At the top of a 41° belt conveyor the goods turn onto a level discharge. On each side a cover bridges the space between side plate and goods, and holds a plastic skirt that guides them round the bend.

All sizes are in mm: out along each arm from the corner of the rails' top faces, heights square to them, widths from the centreline.

- Side plate: inner face 300 wide, top edge 52 high, ending 140 out on both arms, with holes for M5 at 105 out, 36 high.
- Skirt: 4 thick, from the rails' top up to 52, with M5 screws at 105 out, 36 high. Its inner face must lie 245 wide, flush with the guards' walls.
- Guards: they begin 142 out on both arms.

A 1 kg pack may lean on the skirt's lower edge with its full weight, 10 N. The hall is dry, 5 to 40 °C. Each conveyor takes two covers, so 120 a year.

The skirt has to hang exactly flush with the guards, so its seat fixes the width: 300 − 245 − 4 = 51 mm between the outer faces of the cover's tabs.

The cover is a roof of 3 mm S235, folded by 41° at the knee, with four tabs folded down. Two lie on the side plate and two carry the skirt. The roof ends 140 out on each arm, level with the plate and 2 mm short of the guards.

Each tab is 40 wide and 26 deep. If one alone held the leaning pack, its fold would see 10 × 52/(40 × 3²/6) = 9 N/mm². All four have 6.4 mm holes for M5 clinch nuts, because a loose nut would be hard to hold between the tabs once plate and skirt are on. Slots 3 mm wide beside the tabs free their folds from the roof.

Both arms are equally long, with the tabs at equal distances. Turned round, the same cover fits the other side. It is laser cut, folded and powder coated.

CAD program (build123d, mm):

```python
"""Upper knee cover. The origin is the corner of the rails' top faces, on the side plate's inner face (300 wide); x points to the goods, z up the mitre."""

import math
from build123d import *

NEAR = -1
SLOPE = 41
UPPER_PLATE = (-140, 140, 52, -150, -150)
COVER_T, COVER_W, TAB_W, TAB_H, TAB_HOLE = 3, 51, 40, 26, 16
COVER_INSET = 0.5  # the roof's edges lie this far inside the tabs' faces
UPPER_TABS = (-105, 105)
CLINCH_HOLE = 6.4  # clinch nut M5
HALF_SLOPE = math.radians(SLOPE / 2)
UPPER = -1


def knee_point(turn, s, n):
    """A place on either arm of a knee, in the plane of its plate; s = 0 is the mitre."""
    if s == 0:
        return (0, n / math.cos(HALF_SLOPE))
    a = turn * math.copysign(HALF_SLOPE, s)
    return (s * math.cos(a) - n * math.sin(a), s * math.sin(a) + n * math.cos(a))


def folded(plane, points, t, r=None):
    """Section of folded sheet that lies left of the points; the inside radius is r, or else one thickness."""
    line, r = [Vector(p) for p in points], r or t
    lefts = [Vector(a.Y - b.Y, b.X - a.X).normalized() for a, b in zip(line, line[1:])]
    back = [p + (a + b) * (t / (1 + a.dot(b))) for p, a, b in zip(line, lefts[:1] + lefts, lefts + lefts[-1:])]
    with BuildSketch(plane) as section:
        Polygon(*[(p.X, p.Y) for p in line + back[::-1]], align=None)
        for k in range(1, len(line) - 1):
            inside, outside = (back[k], line[k]) if lefts[k - 1].cross(lefts[k]).Z > 0 else (line[k], back[k])
            fillet(section.vertices().sort_by_distance(inside)[0], r)
            fillet(section.vertices().sort_by_distance(outside)[0], r + t)
    return section.sketch


def circles(plane, d, points):
    with BuildSketch(plane) as holes:
        with Locations(*points):
            Circle(d / 2)
    return holes.sketch


def knee_arm(turn, s):
    return Rot(turn * math.copysign(SLOPE / 2, s), 0, 0) * Pos(0, s)


side = NEAR
turn = UPPER
sizes = UPPER_PLATE
tabs = UPPER_TABS

before, after, top = sizes[:3]
root, middle = 3 * COVER_T, -side * COVER_W / 2
edges = [Pos(), Pos(2 * middle, 0) * Rot(0, 0, 180)] if turn == UPPER else [Pos()]
with BuildPart() as tab:
    extrude(folded(Plane.XZ, [(-side * root, top), (0, top), (0, top - TAB_H)][::-side], COVER_T), amount=TAB_W / 2, both=True)
    extrude(circles(Plane.YZ, CLINCH_HOLE, [(0, top - TAB_HOLE)]), amount=COVER_T, both=True, mode=Mode.SUBTRACT)
with BuildPart() as cover:
    roof = folded(Plane.YZ.offset(middle), [knee_point(turn, s, top) for s in (after, 0, before)], COVER_T)
    extrude(roof, amount=COVER_W / 2 - COVER_INSET, both=True)
    with Locations(*[knee_arm(turn, s) * edge for s in tabs for edge in edges]):
        with Locations((0, 0, top)):
            Box(2 * root, TAB_W + 2 * COVER_T, 4 * COVER_T, mode=Mode.SUBTRACT)  # bend reliefs
        add(tab.part)

result = cover.part
```
